This is the one nut a pool owner undoes, with wet hands, to service the cleaner, and it must keep the hose swivel, its two washers and a free-running bumper ring with it. From the foot's centre up the axis: a fixed tube has a round 46 × 4 thread, 0.95 mm deep, from 326.5, and ends at 371; a 46 × 1.5 O-ring lies round its 46 mm seat on a 51.4 mm collar face at 319, which the nut clamps. The washers, 43.4 mm across and 1 mm thick, lie at 371 and 375 with the swivel's 42.1 mm flange between them and its 39 mm spigot rising through the top; the bumper's hub needs a step at 343.5, a bearing 50.1 mm narrowing to 49.3 mm in bore up to 379, and a catch for fingers that close to 44.4 mm at 382.5. The hose pulls with 60 N; make 30,000 a year.

An internal thread normally needs an unscrewing core, which costs mould money and seconds. This one is round and only 0.95 mm deep. Stripping it off the core stretches the nut by 0.95 / 22.25 = 4.3%, which warm acetal can take. Acetal is also slippery enough to be the bumper's bearing.

From the bottom up, a 48.4 mm gland squeezes the O-ring by a fifth, and two turns of thread follow. Beads that overlap the washers by 0.35 mm snap past each of them, so nothing falls out when the nut is off. The roof leaves the swivel 0.7 mm of end play.

Outside, twelve flutes 1 mm proud give a wet hand its grip. Above them a 57 mm shoulder carries the bumper's hub, and the journal starts at 49.6 mm. The hub's fingers snap under a 45.8 mm bead, ramped at 35° so that a firm pull can still take the bumper off.

The model, in FreeCAD:

```python
"""Top fitting."""

import math
import FreeCAD as App
import Part
from FreeCAD import Vector

DRAFT, CORE_DRAFT = 1.5, 0.6
SLOPE, CORE_SLOPE = (math.tan(math.radians(angle)) for angle in (DRAFT, CORE_DRAFT))
PLAY = 0.3  # between mouldings that run or slide on each other
OUTER_TO = 371
THREAD_D, THREAD_PITCH, THREAD_FROM, THREAD_TURNS, THREAD_PLAY = 46, 4, 326.5, 2.5, 0.2
THREAD_DEPTH, THREAD_ROUND, THREAD_FLANK = 0.95, 1.1, 35  # shallow enough for the nut to strip off its core
SLEEVE_U = 319
CORD = 1.5  # O-ring 46 x 1.5
NUT_R, FLUTE_R, FLUTE_U, FLUTES, FLUTE_W = 26.2, 27.2, 325, 12, 8
SHOULDER_R, SHOULDER_U, SHOULDER_T = 28.5, 341, 2.5
JOURNAL_R, JOURNAL_U, CROWN_R, CROWN_U = 24.8, 379.5, 21.9, 386
WASHER_R = 21.7
WASHER_T = 1
SWIVEL_FLANGE_T = 3
KEEPER = 0.35  # a bead under each washer keeps them and the swivel in the fitting when it is unscrewed
END_PLAY = 0.7  # of the swivel: six mouldings set it, and suction takes it up
SPIGOT_D = 38.8
FINGER_U = 382.5
BARB = 0.7
BEAD_RAMP = 35  # degrees from the axis: a firm push of some 100 N takes the ring off
WASHER_U = OUTER_TO + WASHER_T + SWIVEL_FLANGE_T  # the upper thrust washer
ROOF_U = WASHER_U + WASHER_T + END_PLAY
GLAND_R, GLAND_U = THREAD_D / 2 + 0.8 * CORD, SLEEVE_U + 1.5 * CORD  # the O-ring is squeezed by a fifth
NUT_BORE = THREAD_D / 2 + THREAD_PLAY
THREAD_TO = THREAD_FROM + (THREAD_TURNS + 0.5) * THREAD_PITCH
SPIGOT_R = SPIGOT_D / 2 + CORE_SLOPE * (CROWN_U - WASHER_U)  # at the swivel's flange
LIP_BORE = CROWN_R + PLAY  # the tips of the deflector's fingers
CREST_U = FINGER_U + (PLAY + BARB) / math.tan(math.radians(BEAD_RAMP))  # of the bead that they snap over
AXIS = Vector(0, 0, 1)


def turned(profile):
    """A solid of revolution about z through the points (r, z)."""
    points = [Vector(r, 0, z) for r, z in profile]
    return Part.Face(Part.makePolygon(points + points[:1])).revolve(Vector(), AXIS, 360)


def drafted(length, width, z0, z1, slope):
    """A bar from the z axis along x, of the given width at z0, that widens by slope toward z1."""
    sections = []
    for z in (z0, z1):
        half = width / 2 + slope * (z - z0)
        points = [Vector(0, -half, z), Vector(length, -half, z), Vector(length, half, z), Vector(0, half, z)]
        sections.append(Part.makePolygon(points + points[:1]))
    return Part.makeLoft(sections, True, True)


def thread_ridge(crest, way, u, turns):
    """A rounded right-hand ridge that starts on the x axis at u. way: 1 outside on the tube, -1 inside in the nut."""
    depth, flank = THREAD_DEPTH + 0.4, math.radians(THREAD_FLANK)
    low, half = THREAD_ROUND * (1 - math.sin(flank)), THREAD_ROUND * math.cos(flank)
    foot = half + (depth - low) * math.tan(flank)
    sides = [Vector(crest - way * down, 0, z) for down, z in ((low, half), (depth, foot), (depth, -foot), (low, -half))]
    arc = Part.Arc(sides[-1], Vector(crest, 0, 0), sides[0]).toShape()
    section = Part.Wire(Part.makePolygon(sides).Edges + [arc])
    helix = Part.makeHelix(THREAD_PITCH, turns * THREAD_PITCH, crest)
    return Part.Wire(helix.Edges).makePipeShell([section], True, True).translated(Vector(0, 0, u))


def journal_r(u):
    return JOURNAL_R - CORE_SLOPE * (u - SHOULDER_U - SHOULDER_T)


shoulder, crown, seat, keeper = SHOULDER_U + SHOULDER_T, SPIGOT_R + PLAY, WASHER_R + 0.15, WASHER_R - KEEPER
beads = [(r, u - down) for u in (WASHER_U, OUTER_TO) for r, down in ((seat, 0.1), (keeper, 0.35), (keeper, 1), (seat, 2.2))]
behind_ridge = math.sqrt((2 * THREAD_ROUND) ** 2 - (2 * THREAD_ROUND - THREAD_DEPTH + THREAD_PLAY) ** 2)  # the loaded flanks touch
fitting = turned([
    (GLAND_R + 0.4, SLEEVE_U), (NUT_R - 0.3, SLEEVE_U), (NUT_R, SHOULDER_U), (SHOULDER_R, SHOULDER_U), (SHOULDER_R - 0.1, shoulder),
    (JOURNAL_R, shoulder), (journal_r(JOURNAL_U), JOURNAL_U - 0.4), (JOURNAL_R - 0.8, JOURNAL_U),
    (CROWN_R, JOURNAL_U), (CROWN_R, FINGER_U), (LIP_BORE + BARB, CREST_U), (LIP_BORE + BARB, CREST_U + 0.3), (CROWN_R - 0.3, CROWN_U),
    (crown - 0.1, CROWN_U), (crown, ROOF_U + 0.3), (crown + 0.3, ROOF_U),
    (seat - 0.08, ROOF_U), *beads, (seat + 0.4, THREAD_TO + 3), (NUT_BORE - 0.1, THREAD_TO), (NUT_BORE + 0.12, GLAND_U),
    (GLAND_R - 0.05, GLAND_U), (GLAND_R, SLEEVE_U + 0.4),
])
ridge = thread_ridge(NUT_BORE - THREAD_DEPTH, -1, THREAD_FROM + THREAD_PITCH / 2 - behind_ridge, THREAD_TURNS - 0.5)
fitting = fitting.fuse(ridge.rotated(Vector(), AXIS, 180)).removeSplitter()
band = turned([(NUT_R - 1, FLUTE_U - 2), (FLUTE_R - 0.3, FLUTE_U), (FLUTE_R, SHOULDER_U), (NUT_R - 1, SHOULDER_U)])
grip = band.common(drafted(SHOULDER_R, FLUTE_W, FLUTE_U - 3, SHOULDER_U + 1, SLOPE))
fitting = fitting.multiFuse([grip.rotated(Vector(), AXIS, 360 / FLUTES * k) for k in range(FLUTES)]).removeSplitter()

result = fitting
Part.show(result)
```
